The front half of a hollow motor rotor carries the front bearing and passes up to 50 N m from a magnet yoke to an output hub. From its front face, the bearing (90 mm bore, 13 mm wide) comes first, then a 0.5 mm shim up to 96 mm across; the yoke's face lies 19 mm back, with a socket 37.3 mm deep, 75 mm in bore and narrowed to 74.7 mm over its last 7.5 mm, and two 4 mm dowel holes on 82 mm at 11.25 and 191.25 degrees. The hub has a 67.96 mm spigot 9 mm long, M6 screws on 80 mm every 22.5 degrees except at 45, and a 5 mm dowel at 49 degrees; magnetic flux from the yoke should find steel inside the socket, a passage of 62 mm stays open, and 400 are built a year.

Fifteen M6 threads carry the load, so this is C45, turned from tube; journal and spigot are ground in one holding to run true with each other. The threads are 12 mm deep, two diameters, and their holes stop at 15 mm, short of the yoke's face.

The journal is 90.02 mm for a firm fit, and a 96 mm shoulder behind it backs the shim. The rear spigot is 37 mm long but grips by 0.05 mm only at its two ends, on diameters of 75.05 and 74.75 mm. It slides most of the way in freely, so the dowels find their holes before the press begins. The dowels take about 610 N each if the press slips.

The 68 mm bore fits the hub and leaves a spigot wall of about 3.4 mm for the flux. At the relief groove, the thinnest ring, 50 N m makes only about 2 MPa of shear.

CAD program (CadQuery, mm):

```python
"""Output shaft."""

import math
import cadquery as cq

PITCH = {3: 0.5, 4: 0.7, 5: 0.8, 6: 1.0}
TAP_RUN_OUT = 3  # pitches drilled beyond a blind thread
LEAD = 0.5  # lead-in of bores, pilots and holes
BEARING_GRIP = 0.02  # m5; the bearings have C3 clearance for it
RELIEF_W, RELIEF_DEPTH = 2, 0.4  # run-out for the grinding wheel
DOWEL_D = 4
DOWEL_ROOM = 1
FRONT_BEARING = (90, 115, 13)
SHIM_T = 0.5  # picked so that the front inner ring stands 0.02 proud of the shaft, and the hub clamps both
COLLAR_D = 89
SHOULDER_D = 96
SHOULDER_W = 3.5
SPIGOT_D = 75
SPIGOT_END_D = 74.7
SPIGOT_GRIP = 0.05
SPIGOT_SEAT = 7.5
SPIGOT_RAMP = 1
DRIVE_PCD = 82
DRIVE_ANGLES = [11.25, 191.25]
SHAFT_BORE = 68
HUB_PCD = 80
HUB_BLANK = 45
HUB_HOLE_ANGLES = [22.5 * k for k in range(16) if 22.5 * k != HUB_BLANK]
HUB_SIZE = 6
HUB_TAP = 12
HUB_DOWEL_D, HUB_DOWEL, HUB_DOWEL_ANGLE = 5, 16, HUB_BLANK + 4  # off the screws' grid, so the hub goes on one way only
AT_SHAFT = 14
AT_YOKE = 33
AT_SEAM = 70
SHAFT_LENGTH, SHAFT_JOURNAL, SHAFT_STOP = AT_SEAM - AT_SHAFT, FRONT_BEARING[2] + SHIM_T, AT_YOKE - AT_SHAFT
SHAFT_OUTSIDE = [(FRONT_BEARING[0] + BEARING_GRIP, 0, 0.8), (FRONT_BEARING[0] + BEARING_GRIP, SHAFT_JOURNAL), (SHOULDER_D, SHAFT_JOURNAL),
                 (SHOULDER_D, SHAFT_JOURNAL + SHOULDER_W, LEAD), (COLLAR_D, SHAFT_JOURNAL + SHOULDER_W), (COLLAR_D, SHAFT_STOP, LEAD),
                 (SPIGOT_D + SPIGOT_GRIP, SHAFT_STOP), (SPIGOT_D + SPIGOT_GRIP, SHAFT_STOP + SPIGOT_SEAT),
                 (SPIGOT_END_D + SPIGOT_GRIP, SHAFT_STOP + SPIGOT_SEAT + SPIGOT_RAMP), (SPIGOT_END_D + SPIGOT_GRIP, SHAFT_LENGTH, LEAD)]
SHAFT_INSIDE = [(SHAFT_BORE, 0, LEAD), (SHAFT_BORE, SHAFT_LENGTH, LEAD)]
SHAFT_GROOVES = [(FRONT_BEARING[0] - 2 * RELIEF_DEPTH, SHAFT_JOURNAL - RELIEF_W, RELIEF_W), (SPIGOT_D - 2 * RELIEF_DEPTH, SHAFT_STOP, RELIEF_W)]


def polar(radius, angle):
    return radius * math.cos(math.radians(angle)), radius * math.sin(math.radians(angle))


def corners(profile, inside=False):
    """The profile as (radius, z) points, with its chamfers cut."""
    points = [cq.Vector(c[0] / 2, c[1]) for c in profile]
    face = cq.Vector(1 if inside else -1, 0)
    ends = [points[0] + face, *points, points[-1] + face]
    out = []
    for before, point, after, corner in zip(ends, points, ends[2:], profile):
        out += [point + (other - point).normalized() * corner[2] for other in (before, after)] if len(corner) > 2 else [point]
    return [(p.x, p.y) for p in out]


def turned(points):
    """The area between the axis and a line of (radius, z) points, revolved."""
    section = [(0, points[0][1]), *points, (0, points[-1][1])]
    return cq.Workplane("XZ").polyline(section).close().revolve(360, (0, 0, 0), (0, 1, 0))


def groove(root, z, width, depth=5):
    return (
        cq.Workplane("XZ")
        .moveTo(root / 2, z)
        .rect(depth, width, centered=False)
        .revolve(360, (0, 0, 0), (0, 1, 0))
    )


def on_circle(pcd, angles, tool):
    """The tool at each place on a bolt circle in the front face."""
    return (
        cq.Workplane("XY")
        .pushPoints([polar(pcd / 2, a) for a in angles])
        .eachpoint(lambda loc: tool.val().moved(loc))
    )


def bore(d, depth, lead):
    return turned([(d / 2 + lead, 0), (d / 2, lead), (d / 2, depth)])


def blind_thread(size, depth, lead=0.3, run_out=TAP_RUN_OUT):
    pilot = size - PITCH[size]
    return turned([(size / 2 + lead, 0), (size / 2, lead), (size / 2, depth),
                   (pilot / 2, depth), (pilot / 2, depth + run_out * PITCH[size])])


shaft = turned(corners(SHAFT_OUTSIDE)).cut(turned(corners(SHAFT_INSIDE, True)))
for root, z, width in SHAFT_GROOVES:
    shaft = shaft.cut(groove(root, z, width))

shaft = (
    shaft
    .cut(on_circle(HUB_PCD, HUB_HOLE_ANGLES, blind_thread(HUB_SIZE, HUB_TAP)))
    .cut(on_circle(HUB_PCD, [HUB_DOWEL_ANGLE], bore(HUB_DOWEL_D, HUB_DOWEL / 2 + DOWEL_ROOM, 0.3)))
    .cut(on_circle(DRIVE_PCD, DRIVE_ANGLES, bore(DOWEL_D, SHAFT_STOP, 0.3)))
)

result = shaft
```
